- Closes either end of a Roots booster's chamber, carries both shafts and stands the pump on its deck. Two per pump, 800 a year.
- Datum: chamber face, at port height. Shafts lie 76.2 mm above and below it, the deck 297 mm below.
- Each shaft brings, from the chamber outward, a labyrinth bush 64 x 12 mm, a lip seal 72 x 8, a bearing pack 80 x 30.2 with a 0.3 shim, and a retainer with four M8 on 100 mm.
- The space between labyrinth and lip seal must be drained and able to be purged. Oil must reach lip seal and bearing.
- Housing and cover are each located by 10 mm pins 150 mm either side of the datum. The cover's pin at +150 mm has a 12 x 3 mm collar, which sinks into this plate. Both joints are sealed by O-rings in grooves of housing and cover, 129.8 mm from the shaft axes and the line joining them. The housing has M10 threads at ±150, ±134 mm. Twenty M10 cover screws pass 148 mm from the shaft axes and the line joining them.
- Vacuum inside, oily air at 1.25 bar outside: 92,500 mm² × 0.125 MPa = 11.6 kN.
- Pump weight: 342 kg, mostly on one plate.

This plate has to hold two shafts in line and pass their loads to the deck, so seats and feet are one sand casting in iron. It is stress relieved before machining.

- **Seats:** steps of 64, 72 and 80 mm widen outward, so bush, seal and bearing all go in from outside. They are bored in the same set-up as the pin holes, which keeps the shafts in line with the housing.
- **Thickness:** 76 mm takes the whole stack, with the bearing shoulder at 45.5 mm.
- **Drain:** one upright 10.5 mm drilling, 20 mm from the chamber face, crosses both shafts between labyrinth and lip seal. It has a plug at each end.
- **Oil ways:** a 10 mm hole above each bearing runs in almost to the lip seal. Oil wets the lip, then leaves through the bearing.
- **Rim:** 137 mm radius, so most cover screws pass outside it. Two go through the feet's gussets.
- **Feet:** 18 mm soles with 14 mm holes 264 mm apart.

The model, in FreeCAD:

```python
"""End plate."""

import math
import FreeCAD as App
import Part
from FreeCAD import Vector

PORT_HEIGHT = 297
CENTRES = 152.4
HALF = CENTRES / 2
DRAFT = 1
CAST_FILLET = 5
EDGE_ROUND = 3
LEAD_IN, LEAD_ANGLE = 1, 30
SLIP = 0.05  # clearance on a diameter
DIAGONALS = (4, 45)  # a square of screws: their number, and the angle of the first
PITCH = {4: 0.7, 5: 0.8, 6: 1, 8: 1.25, 10: 1.5, 12: 1.75, 16: 2}
CLEAR = {5: 5.5, 6: 6.6, 8: 9, 10: 11}
COUNTERBORE = {8: 15, 10: 18}
FLANGE_R = 165
EAR_Z = 149
TIE_THREAD, TIE_R, TIES_PER_END, TIE_Z = 10, 148, 8, 53
PAD_SCREW, PAD_SCREW_SUNK = (150, 134), 11
JACK, JACK_THREAD, JACK_TAP = (130, 137), 10, 20  # jacking screws push covers and end plates off dowels and bearings
DOWEL_Y = 150
DOWEL_D = 10
DIAMOND_RECESS = (13, 3.2)
FIXTURE_RECESS = (14, 4.5)  # sinks the head of a fixture screw under a joint face
PLATE_T, PLATE_R = 76, 137
PAD_Z, PAD_STOCK, DOWEL_BOSS_H = 118, 3, 22
SUMP_R, PLATE_WALL = 124, 12
BEARING_BOSS_R, RETAINER_EAR_R, WEB_W, WEB_H = 50, 10, 20, 34
SHAFT_HOLE, BUSH_AT, LIP_SEAL_AT = 53, 3, 28
VENT_AT, VENT_BOSS_R, VENT_TOP = 20, 19, 237
VENT_D, OIL_WAY_D, OIL_WAY_DEPTH = 10.5, 10, 38
LEAK_BOSS_R, LEAK_FACE = 13, -218
SOLE_IN, SOLE_OUT, SOLE_T, SOLE_CORNER = 81, 165, 18, 12
LEG_T, LEG_ANGLE = 12, 31
GUSSET_T, GUSSET_ANGLE, GUSSET_H = 15, 27, 118
FOOT_HOLE, FOOT_HOLE_AT, FOOT_HOLE_Y = 14, 45, 132
BEARING_OD = 80
BALL_BEARING_W = 30.2
RACE_SHIM = (70, BEARING_OD - 2 * SLIP, 0.3)  # chosen so that the retainer grips the outer ring
BEARING_SEAT = PLATE_T - BALL_BEARING_W - RACE_SHIM[2]
BUSH_OD = 64
LIP_SEAL = (50, 72, 8)
RETAINER_CIRCLE = 100
RETAINER_THREAD = 8
RETAINER_TAP = 18
LARGE_PLUG = (24, 1.5, 14, 29, 4, 22, 9, 2, 29)
LEAK_PLUG = (12, 1.5, 12, 17, 3, 6, 0, 1.5, 16)
X = Vector(1, 0, 0)


def tan(angle):
    return math.tan(math.radians(angle))


def polar(radius, angle):
    return radius * math.cos(math.radians(angle)), radius * math.sin(math.radians(angle))


def circle_of(diameter, count, start):
    return [polar(diameter / 2, start + 360 * k / count) for k in range(count)]


def facing(shape, point, way):
    """A copy of a shape, its z axis pointing out of a face."""
    place = App.Placement(Vector(*point), App.Rotation(Vector(0, 0, 1), Vector(*way)))
    return shape.transformed(place.toMatrix())


TIES = [(y, s * (HALF + z)) for s in (1, -1) for y, z in circle_of(2 * TIE_R, 2 * TIES_PER_END, 90 / TIES_PER_END)[:TIES_PER_END]]
TIES += [(a * TIE_R, b * TIE_Z) for a in (1, -1) for b in (1, -1)]
GUSSET_TIES = [(y, z) for y, z in TIES if z < -HALF and SOLE_IN < abs(y) < SOLE_IN + LEG_T]
PAD_SCREWS = [(a * PAD_SCREW[0], b * PAD_SCREW[1]) for a in (1, -1) for b in (1, -1)]
PLATE_JACKS = [(side * JACK[0], side * JACK[1]) for side in (1, -1)]
RETAINER_SCREWS = circle_of(RETAINER_CIRCLE, *DIAGONALS)


def drawn(x, path):
    """A closed wire across x: corners (y, z) and arcs (y, z, radius, from, to), joined by straight lines."""
    pieces = []
    for y, z, *arc in path:
        if arc:
            radius, start, end = arc
            turns = [polar(radius, angle) for angle in (start, (start + end) / 2, end)]
            pieces.append([Vector(x, y + u, z + v) for u, v in turns])
        else:
            pieces.append([Vector(x, y, z)])
    edges = []
    for piece, following in zip(pieces, pieces[1:] + pieces[:1]):
        if len(piece) == 3:
            edges.append(Part.Arc(*piece).toShape())
        if piece[-1].distanceToPoint(following[0]) > 1e-6:
            edges.append(Part.LineSegment(piece[-1], following[0]).toShape())
    return Part.Wire(edges)


def mirrored(path, half_turn):
    """A path on the other side: left for right with 180, top for bottom with 0."""
    a, b = (-1, 1) if half_turn else (1, -1)
    other = []
    for y, z, *arc in reversed(path):
        if arc:
            radius, start, end = arc
            other.append((a * y, b * z, radius, half_turn - end, half_turn - start))
        else:
            other.append((a * y, b * z))
    return other


def turned(*corners):
    """A solid about z from corners (r, z)."""
    points = [Vector(r, 0, z) for r, z in corners]
    return Part.Face(Part.makePolygon(points + points[:1])).revolve(Vector(0, 0, 0), Vector(0, 0, 1), 360)


def drilled(d, depth, point=118):
    return turned((0, 0), (d / 2, 0), (d / 2, -depth), (0, -depth - d / 2 / tan(point / 2)))


def tapped(d, depth, pitch=None):
    """A blind tapped hole under z = 0, drilled three pitches deeper."""
    pitch = pitch or PITCH[d]
    core, floor = round(d - pitch, 1) / 2, depth + 3 * pitch
    return turned((0, 0), (d / 2, 0), (d / 2, -depth), (core, -depth), (core, -floor), (0, -floor - 0.6 * core))


def counterbored(d, head, depth):
    """A hole through the plate under z = 0, wider down to depth."""
    return turned((0, 0), (head / 2, 0), (head / 2, -depth), (d / 2, -depth), (d / 2, -PLATE_T), (0, -PLATE_T))


def boss_outline(at, radius, z):
    """A round boss at x = at, run back to the parting so that it draws."""
    flare = at * tan(2 * DRAFT)
    tip = at - radius * tan(2 * DRAFT) + radius / math.cos(math.radians(2 * DRAFT))
    sides = Part.makePolygon([Vector(at, radius, z), Vector(0, radius + flare, z), Vector(0, -radius - flare, z), Vector(at, -radius, z)])
    end = Part.Arc(Vector(at, -radius, z), Vector(tip, 0, z), Vector(at, radius, z)).toShape()
    return Part.Face(Part.Wire(sides.Edges + [end]))


def at_x(edges, x):
    def point(e, t):
        return e.valueAt(e.FirstParameter + t * (e.LastParameter - e.FirstParameter))
    return [e for e in edges if all(abs(point(e, t).x - x) < 0.01 for t in (0, 0.3, 0.6, 1))]


def mouth(d, z):
    """The two corners of the lead-in at the mouth of a seat."""
    return [(d / 2, z - LEAD_IN), (d / 2 + LEAD_IN * tan(LEAD_ANGLE), z)]


def rim(x):
    """The outline of the casting at x, with its draft."""
    draft = x * tan(DRAFT)
    floor, top = -PORT_HEIGHT - PAD_STOCK, SOLE_T - PORT_HEIGHT
    wide = FLANGE_R + PAD_STOCK - draft
    radius, hollow, reach = PLATE_R - draft, CAST_FILLET + draft, PLATE_R + CAST_FILLET
    # side pads
    low, high, dowel = PAD_Z - 1, EAR_Z + 1, DOWEL_BOSS_H / 2
    a = math.degrees(math.asin((low - CAST_FILLET - HALF) / reach))
    b = math.degrees(math.asin((high + CAST_FILLET - HALF) / reach))
    pad = [
        (0, HALF, radius, 0, a),
        (polar(reach, a)[0], low - CAST_FILLET, hollow, 180 + a, 90),
        (wide, low + draft),
        (wide, high - draft),
        (polar(reach, b)[0], high + CAST_FILLET, hollow, 270, 180 + b),
    ]
    dowel_pad = [
        (reach, -dowel - CAST_FILLET, hollow, 180, 90),
        (wide, -dowel + draft),
        (wide, dowel - draft),
        (reach, dowel + CAST_FILLET, hollow, 270, 180),
    ]

    # legs and soles
    def leg_meets_plate(y, gap):
        u, v = polar(1, LEG_ANGLE)
        return LEG_ANGLE - math.degrees(math.acos((gap + y * u + (top + HALF) * v) / reach))

    inner = leg_meets_plate(SOLE_IN, -CAST_FILLET)
    outer = leg_meets_plate(SOLE_IN + LEG_T, CAST_FILLET)
    (inner_y, inner_z), (outer_y, outer_z) = polar(reach, inner), polar(reach, outer)
    leg = [
        (inner_y, inner_z - HALF, hollow, 180 + inner, LEG_ANGLE),
        (SOLE_IN - CAST_FILLET, top - CAST_FILLET * tan(LEG_ANGLE / 2), hollow, LEG_ANGLE, 0),
        (SOLE_IN + draft, floor + draft),
        (SOLE_OUT - draft, floor + draft),
        (SOLE_OUT - EDGE_ROUND, top - EDGE_ROUND, EDGE_ROUND - draft, 0, 90),
        (SOLE_IN + LEG_T + CAST_FILLET * tan(45 - LEG_ANGLE / 2), top + CAST_FILLET, hollow, 270, 180 + LEG_ANGLE),
        (outer_y, outer_z - HALF, hollow, 180 + LEG_ANGLE, 180 + outer),
    ]
    right = leg + [(0, -HALF, radius, outer, -b)] + mirrored(pad, 0) + dowel_pad + pad
    crown = [(0, HALF, radius, b, 180 - b)]
    belly = [(0, -HALF, radius, -180 - inner, inner)]
    return drawn(x, right + crown + mirrored(right, 180) + belly)


def end_plate_casting():
    """The end plate with its feet, drawn along x from the face on the housing."""
    floor, top = -PORT_HEIGHT - PAD_STOCK, SOLE_T - PORT_HEIGHT
    plate = Part.makeLoft([rim(0), rim(PLATE_T)], True, True)
    # gussets of the feet
    root, inset = SOLE_IN + LEG_T / 2, SOLE_OUT - CAST_FILLET
    lean = GUSSET_H * tan(GUSSET_ANGLE)
    draft = GUSSET_T * tan(DRAFT) * math.hypot(1, lean / (GUSSET_H + 2))
    for side in (1, -1):
        sections = []
        for x, d in ((0, 0), (GUSSET_T, draft)):
            corners = (root, top - 2), (inset - d, top - 2), (inset - lean - d, top + GUSSET_H), (root - GUSSET_H * tan(LEG_ANGLE), top + GUSSET_H)
            sections.append(drawn(x, [(side * y, z) for y, z in corners]))
        plate = plate.fuse(Part.makeLoft(sections, True, True)).removeSplitter()
        # the long free edge of the gusset stays sharp
        plate = plate.makeFillet(EDGE_ROUND, [e for e in at_x(plate.Edges, GUSSET_T) if side * e.CenterOfMass.y > 0 and e.Length < GUSSET_H])
        # the free corner of the sole is round
        x, y = PLATE_T - SOLE_CORNER, side * (SOLE_OUT - SOLE_CORNER)
        corner = Part.makeBox(2 * SOLE_CORNER, 2 * SOLE_CORNER, 2 * SOLE_T, Vector(x, y if side > 0 else y - 2 * SOLE_CORNER, floor))
        plate = plate.cut(corner.cut(Part.makeCylinder(SOLE_CORNER, 2 * SOLE_T, Vector(x, y, floor))))
    # bosses of the seal vents
    for face, radius in ((VENT_TOP, VENT_BOSS_R), (LEAK_FACE, LEAK_BOSS_R)):
        way = 1 if face > 0 else -1
        boss = boss_outline(VENT_AT, radius, face).extrude(Vector(0, 0, way * HALF - face))
        plate = plate.fuse(boss).removeSplitter()
        # only the foot of the boss is rounded
        edges = []
        for e in plate.Edges:
            c = e.CenterOfMass
            if 0.01 < c.x < VENT_AT + radius and abs(c.y) < radius + 1 and -5 < way * c.z - HALF - PLATE_R < 0:
                edges.append(e)
        plate = plate.makeFillet(EDGE_ROUND, edges)
    return plate.cut(end_plate_sump())


def sump_outline(x):
    radius = SUMP_R - (PLATE_T - x) * tan(2 * DRAFT)
    return drawn(x, [(0, HALF, radius, 0, 180), (0, -HALF, radius, 180, 360)])


def bearing_boss_outline(x, level):
    """A bearing boss with the ears of its retainer screws."""
    flare = (PLATE_T - x) * tan(2 * DRAFT)
    radius, ear = BEARING_BOSS_R + flare, RETAINER_EAR_R + flare
    hollow = CAST_FILLET + 1 + (x - PLATE_WALL) * tan(2 * DRAFT)
    out, reach = RETAINER_CIRCLE / 2, radius + hollow
    a = math.degrees(math.acos((reach ** 2 + out ** 2 - (ear + hollow) ** 2) / (2 * reach * out)))
    u, v = polar(reach, a)
    b = math.degrees(math.atan2(v, u - out))

    def at(r, angle):
        y, z = polar(r, angle)
        return y, level + z

    count, start = DIAGONALS
    path = []
    for k in range(count):
        t = start + 360 * k / count
        path += [
            (*at(reach, t - a), hollow, t + 180 - a, t + 180 - b),
            (*at(out, t), ear, t - b, t + b),
            (*at(reach, t + a), hollow, t + 180 + b, t + 180 + a),
            (0, level, radius, t + a, t + 360 / count - a),
        ]
    return drawn(x, path)


def end_plate_sump():
    """The oil room round the bearing bosses."""
    sump = Part.makeLoft([sump_outline(PLATE_WALL), sump_outline(PLATE_T)], True, True)
    for level in (HALF, -HALF):
        sump = sump.cut(Part.makeLoft([bearing_boss_outline(x, level) for x in (PLATE_WALL, PLATE_T)], True, True))
    sump = sump.makeFillet(CAST_FILLET - 1, at_x(sump.Edges, PLATE_WALL))
    # the web that carries the vent drillings
    end = HALF + PLATE_R
    corners = (0, WEB_W / 2 + 1), (WEB_H, WEB_W / 2), (WEB_H, -WEB_W / 2), (0, -WEB_W / 2 - 1), (0, WEB_W / 2 + 1)
    web = Part.Face(Part.makePolygon([Vector(x, y, -end) for x, y in corners])).extrude(Vector(0, 0, 2 * end))
    web = web.makeFillet(CAST_FILLET, [e for e in at_x(web.Edges, WEB_H) if e.Length > 2 * WEB_W])
    sump = sump.cut(web)
    # round the foot and the ends of the web, not the seams along its top
    edges = []
    for e in sump.Edges:
        on_web = e.BoundBox.YMin > -WEB_W / 2 - 1 and e.BoundBox.YMax < WEB_W / 2 + 1
        lengthwise = abs(e.Vertexes[0].Y - e.Vertexes[-1].Y) < 0.001
        if on_web and not (lengthwise and e.CenterOfMass.x > PLATE_WALL + 1):
            edges.append(e)
    return sump.makeFillet(EDGE_ROUND, edges)


def make_end_plate():
    plate = end_plate_casting()
    # soles and side pads
    plate = plate.common(Part.makeBox(4 * PLATE_T, 2 * FLANGE_R, 2 * PORT_HEIGHT, Vector(-2 * PLATE_T, -FLANGE_R, -PORT_HEIGHT)))
    plate = plate.cut([Part.makeCylinder(FOOT_HOLE / 2, SOLE_T, Vector(FOOT_HOLE_AT, y, -PORT_HEIGHT)) for y in (FOOT_HOLE_Y, -FOOT_HOLE_Y)])
    # seats of labyrinth, lip seal and bearing
    seats = turned((0, 0), (SHAFT_HOLE / 2, 0), (SHAFT_HOLE / 2, BUSH_AT), (BUSH_OD / 2, BUSH_AT), *mouth(BUSH_OD, LIP_SEAL_AT),
                   (LIP_SEAL[1] / 2, LIP_SEAL_AT), *mouth(LIP_SEAL[1], BEARING_SEAT), (BEARING_OD / 2, BEARING_SEAT), *mouth(BEARING_OD, PLATE_T), (0, PLATE_T))
    plate = plate.cut([facing(seats, (0, 0, level), (1, 0, 0)) for level in (HALF, -HALF)])
    # oil is led in over each bearing; it wets the lip seal and leaves through the bearing
    plate = plate.cut([Part.makeCylinder(OIL_WAY_D / 2, OIL_WAY_DEPTH, Vector(PLATE_T - OIL_WAY_DEPTH, 0, level + BEARING_OD / 2), X) for level in (HALF, -HALF)])
    hole = tapped(RETAINER_THREAD, RETAINER_TAP)
    plate = plate.cut([facing(hole, (PLATE_T, y, level + z), (1, 0, 0)) for level in (HALF, -HALF) for y, z in RETAINER_SCREWS])
    # screws and dowels
    hole = counterbored(CLEAR[TIE_THREAD], COUNTERBORE[TIE_THREAD], PAD_SCREW_SUNK)
    plate = plate.cut([facing(hole, (PLATE_T, y, z), (1, 0, 0)) for y, z in PAD_SCREWS])
    hole = drilled(*FIXTURE_RECESS)
    plate = plate.cut([facing(hole, (0, y, z), (-1, 0, 0)) for y, z in PAD_SCREWS])
    plate = plate.cut([Part.makeCylinder(CLEAR[TIE_THREAD] / 2, GUSSET_T, Vector(0, y, z), X) for y, z in GUSSET_TIES])
    plate = plate.cut([Part.makeCylinder(DOWEL_D / 2, PLATE_T, Vector(0, y, 0), X) for y in (DOWEL_Y, -DOWEL_Y)])
    plate = plate.cut(Part.makeCylinder(DIAMOND_RECESS[0] / 2, DIAMOND_RECESS[1], Vector(PLATE_T - DIAMOND_RECESS[1], DOWEL_Y, 0), X))
    hole = counterbored(JACK_THREAD, CLEAR[JACK_THREAD], PLATE_T - JACK_TAP)
    plate = plate.cut([facing(hole, (PLATE_T, y, z), (1, 0, 0)) for y, z in PLATE_JACKS])
    # one drilling runs from the purge plug through the rooms behind both labyrinths, and drains them to the leak plug
    plate = plate.cut(facing(tapped(LARGE_PLUG[0], LARGE_PLUG[2] + 1, LARGE_PLUG[1]), (VENT_AT, 0, VENT_TOP), (0, 0, 1)))
    plate = plate.cut(Part.makeCylinder(VENT_D / 2, VENT_TOP - LEAK_FACE, Vector(VENT_AT, 0, LEAK_FACE)))
    return plate.cut(Part.makeCylinder(LEAK_PLUG[0] / 2, LEAK_PLUG[2] + 1, Vector(VENT_AT, 0, LEAK_FACE)))


result = make_end_plate()
Part.show(result)
```
